At a robot's shoulders and neck, a servo's disc horn has to turn a bracket while a bearing takes the bending. The horn's face is z 0; it is 20 mm across and 2.5 mm thick, with four M2 threads on a 14 mm circle. The head of its centre screw, 5.6 mm across and 2.4 mm high, stands on that face. A 6804 bearing, 20 x 32 x 7 mm with an inner ring 23.8 mm across, sits in a fixed housing whose seat runs from z 5.9 to 13.5, above a 29 mm bore. Screw heads stand 3 mm above the housing's top at z 13.5, and the bracket must pass over them; it is fastened by four M3 screws on a 10 mm square. The worst joint transmits 3.4 N m and, when a hand is blocked, is bent by 3.8 N m. Sixty are needed a year.

Everything here must run true to one axis, so the part is turned from 6061-T6 and only the screw holes are milled. A skirt 1.5 mm deep with a 20.04 mm bore centres it on the horn. A 6 mm bore right through clears the head of the horn's centre screw.

The bearing is pressed on over the nose, onto a 20.01 mm journal from z 6.5 to 13.5. The nose is 19.8 mm, so the ring slides past it freely. The collar behind is 23 mm and touches only the inner ring.

The hub ends at z 19.5, which carries the bracket 3 mm clear of the housing's screw heads. Four M2 screws sit in counterbores at z 13.5 and hold the horn; at 3.4 N m each carries 3.4 / (4 x 0.007) = 121 N. The four M3 threads lie between them, turned by 45 degrees, with 1.8 mm of metal left beside the counterbores. They are 7.5 mm deep.

The model, in OpenSCAD:

```openscad
// Hub. Its skirt centres it on the horn, whose face is z = 0; the bearing is pressed over its nose, up to the collar.

$fn = 96;
eps = 0.01;

M2_CLEAR = 2.2;
M3_TAPPED = 3;
M2_SINK = 4.2;
PRESS = 0.01;  // interference of a pressed bearing ring
SLIP = 0.04;   // play of a pilot or a floating ring
HORN_D = 20;
HORN_R = 7;
BOLT_PITCH = 10;  // square of four M3 that joins the brackets
BEARING_BORE = 20;
BEARING_WIDTH = 7;
HUB_PILOT = 1.5;
HUB_COLLAR = 23;
HUB_JOURNAL = 13.5;
HUB_NOSE = 19.8;
HUB_LENGTH = 19.5;
HUB_BORE = 6;
HUB_THREAD = 7.5;
HUB_SHOULDER = HUB_JOURNAL - BEARING_WIDTH;
LEAD_IN = 0.4;
SMALL_LEAD_IN = 0.3;

function grid(pitch_x, pitch_y, x = 0, y = 0) =
    [for (i = [-1, 1], j = [-1, 1]) [x + i * pitch_x / 2, y + j * pitch_y / 2]];

function polar(r, angle) = [r * cos(angle), r * sin(angle)];

HORN_HOLES = [for (k = [0:3]) polar(HORN_R, 90 * k)];
BOLT_HOLES = grid(BOLT_PITCH, BOLT_PITCH);
JOURNAL_D = BEARING_BORE + PRESS;
HORN_PILOT = HORN_D + SLIP;

pilot = HORN_PILOT / 2;
collar = HUB_COLLAR / 2;
journal = JOURNAL_D / 2;
nose = HUB_NOSE / 2;

// hole of the given depth, down from the end of the nose
module hole(d, depth) {
    translate([0, 0, HUB_LENGTH - depth])
        cylinder(d = d, h = depth + eps);
}

module hub() {
    difference() {
        rotate_extrude()
            polygon([
                [HUB_BORE / 2, 0],
                [pilot, 0],
                [pilot, LEAD_IN - HUB_PILOT],
                [pilot + LEAD_IN, -HUB_PILOT],
                [collar, -HUB_PILOT],
                [collar, HUB_SHOULDER],
                [journal, HUB_SHOULDER],
                [journal, HUB_JOURNAL],
                [nose, HUB_JOURNAL + LEAD_IN],
                [nose, HUB_LENGTH - SMALL_LEAD_IN],
                [nose - SMALL_LEAD_IN, HUB_LENGTH],
                [HUB_BORE / 2, HUB_LENGTH]
            ]);

        for (p = HORN_HOLES)
            translate(p) {
                hole(M2_CLEAR, HUB_LENGTH + eps);
                hole(M2_SINK, HUB_LENGTH - HUB_JOURNAL);
            }

        for (p = BOLT_HOLES)
            translate(p) {
                hole(M3_TAPPED, HUB_THREAD);
                hole(2.5, HUB_THREAD + 2);
            }
    }
}

hub();
```
